A floor unit for guitarists is fed by an outside adapter, and a kicked lead can pull its plug in the middle of a song. This part holds a loop of the lead on the unit's rear wall, so that a tug stops there.

Datum: the axis of a 2.9 mm tapping screw (head 5.5 mm) that enters the flat steel wall squarely.
- The power inlet is 29 mm to one side and 18 mm higher; the hook should reach toward that side.
- The lead is about 4 mm thick. Two strands lie in the hook, put in and taken out by hand without unplugging anything.
- A switch's rim begins 7 mm above the axis, and the case's underside is 6.5 mm below it.
- The wall ends 9 mm to the other side.
- Keep within 20 mm of the wall.
- Stage and van use, 0 to 50 °C.
- 20,000 a year.

Two 4 mm strands need at least 8 mm, so the hook is an arch 9.6 mm wide inside that opens toward the wall. Its tip stops about 2.5 mm from the steel. A strand pushed under the tip springs it out by 1.5 mm, and then can't fall out on its own. I estimate a strain near 1% in the arm for that, which PA6 takes repeatedly.

The strip is 2 mm thick throughout, from the flat foot under the screw to the rounded tip, so it moulds evenly. It is 9 mm high, inside the 13.5 mm between switch and underside, and stands about 13 mm off the wall. The bend between foot and arch is rounded, because the arm flexes there.

Injection moulding suits the shape: the profile draws straight out with 0.6 degrees of draft from the middle, and a side core forms the 3.2 mm screw hole.

CAD program (OpenSCAD, mm):

```openscad
// Cord hook.

$fn = 96;

HOOK_T = 2;
HOOK_H = 9;
HOOK_AT = [-13.5, 6];
HOOK_R = 5.8;
HOOK_HOLE = 3.2;
KNEE_R = 2.5;
START = 15;
SWEEP = 190;
TAPER = 0.6;

mid = HOOK_T / 2;

function on_loop(angle) = HOOK_AT + HOOK_R * [cos(angle), sin(angle)];

// The shank leaves the loop along its tangent and meets the plate at the knee
top = on_loop(START);
knee = top[0] + (top[1] - mid) * tan(START);
trim = KNEE_R * tan((90 - START) / 2);
knee_at = [knee + trim, mid + KNEE_R];

function arc(at, r, from, to) =
    let (steps = ceil($fn * abs(to - from) / 360))
    [for (i = [0:steps]) let (a = from + (to - from) * i / steps)
        at + r * [cos(a), sin(a)]];

// Counter-clockwise outline of the strip, w to each side of its centre line
function outline(w) =
    let (end = START + SWEEP, step = 360 / $fn)
    concat(
        arc([6, mid], w, -90, 90),
        arc(knee_at, KNEE_R - w, 270, 180 + START),
        arc(HOOK_AT, HOOK_R + w, START, end),
        arc(on_loop(end), w, end + step, end + 180 - step),
        arc(HOOK_AT, HOOK_R - w, end, START),
        arc(knee_at, KNEE_R + w, 180 + START, 270)
    );

// Widest at mid-height, drafted towards both sides
module hook() {
    h = HOOK_H / 2;
    middle = outline(mid);
    side = outline(mid - h * tan(TAPER));
    n = len(middle);

    polyhedron(
        points = concat(
            [for (p = side) [p[0], p[1], -h]],
            [for (p = middle) [p[0], p[1], 0]],
            [for (p = side) [p[0], p[1], h]]
        ),
        faces = concat(
            [[for (i = [0:n - 1]) i]],
            [for (k = [0, n], i = [0:n - 1]) let (j = (i + 1) % n)
                each [
                    [k + i, k + n + i, k + n + j],
                    [k + i, k + n + j, k + j]
                ]],
            [[for (i = [n - 1:-1:0]) 2 * n + i]]
        ),
        convexity = 6
    );
}

module hole() {
    rotate([90, 0, 0])
        cylinder(d = HOOK_HOLE, h = 3 * HOOK_T, center = true);
}

difference() {
    hook();
    hole();
}
```
